Each quarter turn of this roller must drop 13 to 14 mL of nylon 12 powder from a printer's hopper into the nitrogen-filled chamber below, and at rest it must keep the two apart. It turns in a 40.6 mm bore whose walls embrace it over about 100° on each side, between end plates 340 mm apart; outward from each plate's inner face come a lip seal for a 15 mm shaft (0 to 5 mm) and a 6001 bearing of 12 mm bore (8 to 16 mm), whose inner ring must be held on the roller, and at the driven end a coupling of 12 mm bore (29 to 45 mm) with a set screw at 36 mm. A geared stepper drives it with 3 N m at 120° a second, the fine powder creeps into every gap, and 300 are needed a year.

Eight flutes give two per quarter turn. Each is cut with an 8 mm ball mill to a section of 20 mm², and over the 339.4 mm barrel that holds 6.8 mL, so two drop 13.6 mL. Their round floors have no corners for powder to cake in.

Flutes and lands each take about 22.5° of the rim. Within the 100° of wall on each side there is therefore always at least one whole land between hopper and chamber.

The barrel is 40 mm across, which leaves 0.3 mm to the bore and 0.3 mm at each end plate. I turn it from 303 stainless, which machines easily and sheds no rust into the powder, and grind it after the flutes are cut.

Each end steps down to a 15 mm neck for the lip seal, a 12 mm journal for the bearing and a groove for a circlip. The driven end runs on to 43 mm from the plate, with a 14 mm long flat under the set screw.

The model, in OpenSCAD:

```openscad
// Metering roller. Eight flutes of 6.8 mL: a quarter turn gives one layer. Journals: shaft seat 6001.
// It lies along z, with z = 0 midway between the end plates: their inner faces are at z = -170 and z = 170. The driven end points to +z.

$fn = 96;
eps = 0.01;

ROLLER_D = 40;
DOSER_Y = [160, 500];
SEAL_ROOM = 8;
LEAD_IN = 0.5;

SHAFT_SEAT = 12.01;
BEARING = 8;
SHAFT_GROOVE = [11.5, 1.1];
NECK_D = 15;
SHAFT_END = 11.98;
ROLLER_FLAT = 5;

DOSER_LENGTH = DOSER_Y[1] - DOSER_Y[0];
FLUTES = 8;
FLUTE_D = 8;
FLUTE_CIRCLE = 41;

face = DOSER_LENGTH / 2 - 0.3;
seat = DOSER_LENGTH / 2 + SEAL_ROOM;

// From the barrel's face: the neck with a lead-in for a lip seal, the journal, the circlip's groove, and the shaft end with its centre hole.
function roller_end(face, seat, length) =
    let (
        neck = NECK_D / 2,
        journal = SHAFT_SEAT / 2,
        groove = SHAFT_GROOVE[0] / 2,
        end = SHAFT_END / 2,
        clip = seat + BEARING
    )
    [
        [ROLLER_D / 2, face],
        [neck, face],
        [neck, seat - 1.5],
        [neck - 0.4, seat],
        [journal, seat],
        [journal, clip],
        [groove, clip],
        [groove, clip + SHAFT_GROOVE[1]],
        [end, clip + SHAFT_GROOVE[1]],
        [end, seat + length - LEAD_IN],
        [end - LEAD_IN, seat + length],
        [2, seat + length],
        [0, seat + length - 3.5]
    ];

// Half lengths of the barrel and over the shoulders; lengths of the driven end and of its flat.
module roller_on_journals(face, seat, drive, flat) {
    idle_end = roller_end(face, seat, 12);
    difference() {
        rotate_extrude()
            polygon(concat(
                [for (i = [len(idle_end) - 1 : -1 : 0]) [idle_end[i][0], -idle_end[i][1]]],
                roller_end(face, seat, drive)
            ));
        translate([-6, -7, seat + drive - flat])
            cube([12, 7 - ROLLER_FLAT, flat + eps]);
    }
}

difference() {
    roller_on_journals(face, seat, 35, 14);
    for (k = [0 : FLUTES - 1])
        rotate([0, 0, (180 + 360 * k) / FLUTES])
            translate([FLUTE_CIRCLE / 2, 0, 0])
                cylinder(d = FLUTE_D, h = 2 * (face + eps), center = true);
}
```
